- Side wall of a small, wide desk drawer that carries 20 N of letters and slides on its own lower edges over a wooden shelf.
- The opening is 64 mm high, and the drawer is 162 mm long over its front and back.
- Front and back are each 10 mm thick. At their ends, rebates 6 mm wide and 6 mm deep receive the sides, leaving 4 mm of wood over the side's end.
- The bottom is a 4 mm panel. Its underside lies 5 mm above the drawer's lower edge, and it reaches 2.75 mm into every wall.
- The wood swells across the grain by up to 0.8% in a heated house, and the drawer must not jam.
- Needed: 160 a year.

With 4 mm of front and back lapping each end, the side is 162 - 8 = 154 mm long. Pine 6 mm thick fills the rebates, and its plain sawn ends are glued there, so the side needs no joint of its own.

It is 62 mm high. That leaves 2 mm under the top of the opening, against about 0.5 mm of seasonal swelling.

The one routed feature is a groove for the bottom, 4.2 mm wide and 3 mm deep, run out at both ends in a single pass. Half the thickness remains behind it. Below it stands a strip 4.9 mm high that carries the bottom and slides on the shelf.

The wall has no left or right hand: turned end for end, it serves the other side. It is finished with tinted oil, but its glued and sliding faces stay bare.

The model, in OpenSCAD:

```openscad
// Top drawer side. It lies on its outer face, with its lower edge at y = 0 and its height along y.

$fn = 96;

FIT = 0.2;
DEPTH = 370;
HEIGHT = 1002;
WRITING_Z = 760;
TOP_T = 36;
TOP_Z = HEIGHT - TOP_T;
BACK_T = 18;
BACK_Y = DEPTH - BACK_T;
GALLERY_Y = 190;
GALLERY_D = BACK_Y - GALLERY_Y;
GALLERY_H = TOP_Z - WRITING_Z;
UPPER_Z = 142;
HEAD_ROOM = 2;
height = GALLERY_H - UPPER_Z - HEAD_ROOM;
side = 6;
bottom = 4;
lap = 4;
groove = 3;
GROOVE_Z = 5;

length = GALLERY_D - 2 * lap;
eps = 0.01;

difference() {
    translate([-length / 2, 0, 0])
        cube([length, height, side]);
    translate([-length / 2 - eps, GROOVE_Z - FIT / 2, side - groove])
        cube([length + 2 * eps, bottom + FIT, groove + eps]);
}
```
